- Job: the left long side of the welded base under a walk-in gas cabinet, 5,300 x 2,600 mm in plan.
- Datum: outer face, mid-length, mid-height.
- Corners: meets end rails 200 high and 100 deep at 45°.
- Inside face: eight cross beams, 150 high, are welded on, their tops 6 below the rail's top. A 6 mm floor finishes flush with the top.
- Outer face: four lifting pads at 1,735, 485, -765 and -2,015 along the rail, at mid-height. An M30 bolt tip may come through each.
- Top: M10 bolts at ±400 and ±2,000, 58 in from the outer face, hold the upper frame.
- Load: half of a 7.5 tonne machine, reckoned as 9 tonnes to allow for the jerk of a lift, spread along the rail, possibly hung from the two outer pads only.
- Indoors. 20 a year.

The worst case is the lift from two pads 3,750 mm apart. At 8.3 N/mm, less the relief from the overhanging ends, the moment is about 12.1 kN·m.

A 200 x 100 x 6 hollow section has a modulus of 165 cm³ at a bolt hole, so it sees 73 MPa. That is comfortable in S235, and a closed section also resists the twist from pads on its outer face. It is stock, so the work is two 45° saw cuts and some holes.

The four 32 mm holes clear the M30 tips. They go through the outer wall only and lie at mid-height, where bending stress is lowest. The four M10 threads are cut straight into the 6 mm top wall. They are made after welding, in line with the upper frame, because weld shrinkage over 5.3 m would spoil holes drilled earlier.

The part in build123d (millimetres):

```python
"""Base side rail."""

from build123d import *

WIDTH = 2600
LENGTH = 5300
BASE_H, BASE_W, BASE_WALL = 200, 100, 6
PAD_THREAD = 30
PAD_Y = [915 + 1250 * k for k in range(4)]
WALL = 3
ANGLE_LINE = 58  # from the outer face in to the upper frame's bolts
SIDE_BOLTS = (-2000, -400, 400, 2000)
CUT = Mode.SUBTRACT
ALONG_Y = Rot(-90, 0, 0)


def grid(xs, ys):
    return [(x, y) for x in xs for y in ys]


def rod(d, z0, z1, *spots, mode=Mode.ADD):
    with Locations(*spots or [(0, 0)]), Locations((0, 0, (z0 + z1) / 2)):
        Cylinder(d / 2, abs(z1 - z0), mode=mode)


def bore(d, z0, z1, *spots):
    rod(d, z0, z1, *spots, mode=CUT)


def drill(holes, z0, z1):
    """holes: (diameter, places) for each size."""
    for d, spots in holes:
        if spots:
            bore(d, z0, z1, *spots)


def outline(points, plane=Plane.XY):
    with BuildSketch(plane) as face:
        Polygon(*points, align=None)
    return face.sketch


def hollow(w, depth, wall, plane):
    """A hollow section whose outer face lies on z = 0."""
    with BuildSketch(plane) as face, Locations((0, -depth / 2)):
        RectangleRounded(w, depth, 1.5 * wall)
        RectangleRounded(w - 2 * wall, depth - 2 * wall, 0.5 * wall, mode=CUT)
    return face.sketch


def rail(h, depth, length, top=(), face=(), wall=WALL, mitred=False):
    """A frame tube along x. top: holes in its upper wall, at (x, depth); face: holes in its outer wall."""
    with BuildPart() as p:
        extrude(hollow(h, depth, wall, Plane.YZ), length / 2, both=True)
        if mitred:
            plan = outline([(-length / 2, 0), (depth - length / 2, -depth), (length / 2 - depth, -depth), (length / 2, 0)], Plane.XZ)
            extrude(plan, h, both=True, mode=Mode.INTERSECT)
        drill([(d, [ALONG_Y * Pos(*s) for s in spots]) for d, spots in top], h / 2 - wall, h / 2)
        drill(face, -wall, 0)
    return p.part


def side_rail(wall, *holes):
    """The outer wall is drilled behind each pad, for the tip of a hoist ring's bolt."""
    pads = (PAD_THREAD + 2, grid(from_middle(wall, PAD_Y), [0]))
    with BuildPart() as p:
        add(rail(BASE_H, BASE_W, LENGTH, [(10, grid(SIDE_BOLTS, [ANGLE_LINE]))], [pads], wall=BASE_WALL, mitred=True))
        drill(holes, -BASE_W, 0)
    return p.part


def from_middle(wall, spots):
    """Places along a wall as seen from outside, from its middle."""
    middle, way = {"front": (WIDTH / 2, 1), "left": (LENGTH / 2, -1), "right": (LENGTH / 2, 1)}[wall]
    return [way * (along - middle) for along in spots]


result = side_rail('left')
```
